A spraying drone lands on two level runners, each joined to two legs; take the runner's middle as datum. The leg fittings are 66 mm long sleeves of 40.3 mm bore, centred 300.5 mm to each side, each with a 6 mm cross pin through its middle, 12 degrees off level, and rubber feet of 39 mm bore push over the ends, touching the ground about 94 mm beyond the sleeves. In a rough landing the whole loaded weight, 435 N, may fall on one foot or on a stone between the legs, on wet stubble and with pesticide about, and 3,000 runners are needed yearly.

A straight tube does this job, so I saw it from drawn 6061-T6, 40 mm outside with a 0.8 mm wall, and anodise it against the spray. Its section modulus is 947 mm³.

A stone midway between the legs is the worst case: 435 × 601 / 4 = 65 N m, or 69 MPa. Weight on one foot gives 435 × 94 = 41 N m, or 43 MPa. Both leave a good margin in bending, though a sharp stone can still dent so thin a wall.

At 855 mm the tube reaches 94 mm past each sleeve, which carries the rubber foot right out to where it touches the ground. The only machining is a 6.2 mm hole through both walls at each leg. These holes are 12 degrees off level, still near the neutral axis of the landing load, so they cost little strength. The ends stay plain, since the stretched rubber grips them.

CAD program (build123d, mm):

```python
"""Skid, drawn along +x from one end, so that its middle lies at x = 427.5; its cross holes run along y, which stands 12 degrees off level on the drone."""

import math
from build123d import *

ARM_Z = 620  # arm plane above the floor
PLAIN_R, REAR_R, FORK_R = 703, 560, 925  # centre to the left and right rotors, to the rear one, and to the knuckle
SIDE_ARMS = (525, 425)  # knuckle to the front left and front right rotors, which fold one behind the other
ARM_D, ARM_WALL = 50, 1
LEG_D, SKID_D, RAIL_D, LANCE_D, TUBE_WALL = 32, 40, 30, 28, 0.8
CROSS_DRILLED = 6.2
KEY_D = 4
KEY_AT = 19
TUBE_END = 110
ARM_PINS = (140, 196)
HOSE_IN = 162
HOSE_IN_D = 22
SKID_Z, FOOT_R, LEG_LEAN = 24, 425, 17
LEG_AXIS = (ARM_Z - SKID_Z) / math.cos(math.radians(LEG_LEAN))  # arm axis to skid axis
LEG_STOP = 42
LEG_PIN_DOWN = 60
TEE_STOP = 28
TEE_LENGTH = 66
LEG_LENGTH = LEG_AXIS - LEG_STOP - TEE_STOP
SKID_HALF = FOOT_R * math.sqrt(0.5)  # half the track, and half the distance between tees
SKID_CAP = 118
SKID_CAP_D = 2 * SKID_Z
SKID_LENGTH = 2 * (SKID_HALF + TEE_LENGTH / 2 + SKID_CAP - SKID_CAP_D / 2)
RAIL_R = 240
RAIL_STOP = 20
RAIL_HALF = RAIL_R * math.sqrt(0.5)
RAIL_LENGTH = 2 * (RAIL_HALF - RAIL_STOP)
KNOB_DOWN = 204
ROOT_FOLD, KNUCKLE_FOLD = 316, 102  # pin from the centre, and from the knuckle
FORK_FLANGE = -41
TONGUE_END = 36
PIN_D = 6
KNUCKLE_STOP = 44
KNUCKLE_PIN = 72
BRACE = math.hypot(PLAIN_R, REAR_R)
BRACE_JOINT, BRACE_LAP, BRACE_PIN, SLIDE_D = 475, 70, 96, 48
REAR_SOCKET, RIGHT_SOCKET = (84, 122), (84, 140)  # stop and mouth, from each pod's axis
POD_STOP = 68
POD_PIN = 80
LANCE_TOP = -68
LANCE_BOTTOM = -312
LANCE_PINS = (-89, -302)
LANCE_DRAIN = (-280, 3)  # lets out the water when the pod is rinsed
CUT = Mode.SUBTRACT


def rod(d, start, end, mode=Mode.ADD):
    """A round feature from one point to another."""
    start, end = Vector(start), Vector(end)
    add(Solid.make_cylinder(d / 2, (end - start).length, Plane(start, z_dir=end - start)), mode=mode)


ROOT_KEY_AT = ROOT_FOLD + FORK_FLANGE - KEY_AT


def tube(d, wall, length, holes=()):
    """A tube along +x from the origin; holes: (x, direction, diameter, through both walls)."""
    with BuildPart() as piece:
        with BuildSketch(Plane.YZ):
            Circle(d / 2)
            Circle(d / 2 - wall, mode=CUT)
        extrude(amount=length)
        for x, way, size, through in holes:
            rod(size, Vector(x, 0, 0) + Vector(way) * d, Vector(x, 0, 0) - Vector(way) * d * through, CUT)
    return piece.part


def pin_holes(*places, through=(0, 1, 0)):
    return [(x, through, CROSS_DRILLED, True) for x in places]


def arm_tube_sizes(reach, stop, pin):
    """A tube from a fold's tongue to a socket, whose stop and upright pin lie so far short of reach."""
    return ARM_D, ARM_WALL, reach - TONGUE_END - stop, [(KEY_AT, (0, 1, 0), KEY_D, True)] + pin_holes(reach - TONGUE_END - pin, through=(0, 0, 1))


ROOT_HOLES = [(x - TUBE_END, (0, 0, 1), PIN_D, True) for x in ARM_PINS] + [(ROOT_KEY_AT - TUBE_END, (0, 0, 1), KEY_D, True), (HOSE_IN - TUBE_END, (0, 0, -1), HOSE_IN_D, False)]
LANCE_HOLES = pin_holes(*[LANCE_TOP - z for z in LANCE_PINS]) + [(LANCE_TOP - LANCE_DRAIN[0], (0, 0, -1), LANCE_DRAIN[1], False)]
TUBES = {
    "root_tube": (ARM_D, ARM_WALL, ROOT_FOLD + FORK_FLANGE - TUBE_END, ROOT_HOLES),
    "rear_arm_tube": (ARM_D, ARM_WALL, REAR_R - POD_STOP - TUBE_END, ROOT_HOLES + pin_holes(REAR_R - POD_PIN - TUBE_END, through=(0, 0, 1))),
    "long_arm_tube": arm_tube_sizes(FORK_R - ROOT_FOLD, KNUCKLE_STOP, KNUCKLE_PIN),
    "plain_arm_tube": arm_tube_sizes(PLAIN_R - ROOT_FOLD, POD_STOP, POD_PIN),
    "left_side_tube": arm_tube_sizes(SIDE_ARMS[0] - KNUCKLE_FOLD, POD_STOP, POD_PIN),
    "right_side_tube": arm_tube_sizes(SIDE_ARMS[1] - KNUCKLE_FOLD, POD_STOP, POD_PIN),
    "brace_tube": (ARM_D, TUBE_WALL, BRACE_JOINT - REAR_SOCKET[0], pin_holes(BRACE_PIN - REAR_SOCKET[0], through=(0, 0, 1))),
    "brace_slide": (SLIDE_D, TUBE_WALL, BRACE - RIGHT_SOCKET[0] - BRACE_JOINT + BRACE_LAP, []),
    "leg": (LEG_D, TUBE_WALL, LEG_LENGTH, pin_holes(LEG_PIN_DOWN - LEG_STOP, KNOB_DOWN - LEG_STOP)),
    "skid": (SKID_D, TUBE_WALL, SKID_LENGTH, pin_holes(SKID_LENGTH / 2 - SKID_HALF, SKID_LENGTH / 2 + SKID_HALF)),
    "rail": (RAIL_D, TUBE_WALL, RAIL_LENGTH, []),
    "lance": (LANCE_D, TUBE_WALL, LANCE_TOP - LANCE_BOTTOM, LANCE_HOLES),
}

result = tube(*TUBES['skid'])
```
